The belt in our wafer aligner runs round an upright spindle, and nothing yet stops it from sinking off the large pulley. Design the part that does, for 150 units a year, one in each.

Sizes in mm, from the spindle's axis and the pulley's lower face:

- Pulley: 60 teeth, 56.5 across their tips, 7 high. Three M3 threads run through it on a 43 circle, at 60°, 180° and 300°.
- Belt: 6 wide, in the middle of the pulley's height; its back runs 59 across. It is endless and is looped on before your part is fitted.
- Guard: side walls 32 from the axis, floor 9.5 below the pulley.

The pulley turns at 60 rpm. The belt weighs 4 g and presses down with little more than that. The air is clean, so the belt's edge should not be scraped.

Because the endless belt goes on first, the flange is a separate ring, screwed under the pulley afterwards. At 61 across it stands 1 beyond the belt's back and keeps 1.5 from the guard's walls.

Its upper face is flat out to 56.5, the tips of the teeth, and then falls away at 10°. A belt that runs in slightly low meets this slope and is led back up, where a square edge would scrape it.

Three countersunk M3 screws hold the ring and also centre it, so neither part needs a pilot. The countersinks are 1.7 deep, and the thickness of 2.5 leaves 0.8 of straight hole above them.

The ring is turned from 6061 and anodised. With a bore of 32 it can be parted from tube instead of solid bar, and 2 mm of metal still remains between the bore and the countersinks.

The model, in OpenSCAD:

```openscad
// Belt flange. Keeps the belt from sinking off the upright pulley; its countersunk screws centre it

$fn = 180;

CLEAR_M3 = 3.4;
FLAT_HEAD_D = 6.72;
EDGE = 0.3;
PULLEY_HOLE_PCD = 43;
// flat to the teeth's tips, then flared
BELT_FLANGE_D = 61;
BELT_FLANGE_BORE = 32;
BELT_FLANGE_T = 2.5;
BELT_FLANGE_LAND = 56.5;
FLARE = 10;
FLARE_DEPTH = (BELT_FLANGE_D - BELT_FLANGE_LAND) / 2 * tan(FLARE);

eps = 0.01;

module bolt_circle(pcd, z) {
    for (angle = [60, 180, 300])
        rotate([0, 0, angle]) translate([pcd / 2, 0, z]) children();
}

// 90 degree countersink that opens downwards
module countersunk_hole(d, head_d, depth) {
    translate([0, 0, -eps]) {
        cylinder(h = depth + 2 * eps, d = d);
        cylinder(h = head_d / 2 + eps, r1 = head_d / 2 + eps, r2 = 0);
    }
}

module section() {
    bore = BELT_FLANGE_BORE / 2;
    rim = BELT_FLANGE_D / 2;
    polygon([
        [bore + EDGE, 0],
        [bore, -EDGE],
        [bore, -BELT_FLANGE_T],
        [rim - EDGE, -BELT_FLANGE_T],
        [rim, -BELT_FLANGE_T + EDGE],
        [rim, -FLARE_DEPTH],
        [BELT_FLANGE_LAND / 2, 0]
    ]);
}

difference() {
    rotate_extrude() section();
    bolt_circle(PULLEY_HOLE_PCD, -BELT_FLANGE_T)
        countersunk_hole(CLEAR_M3, FLAT_HEAD_D, BELT_FLANGE_T);
}
```
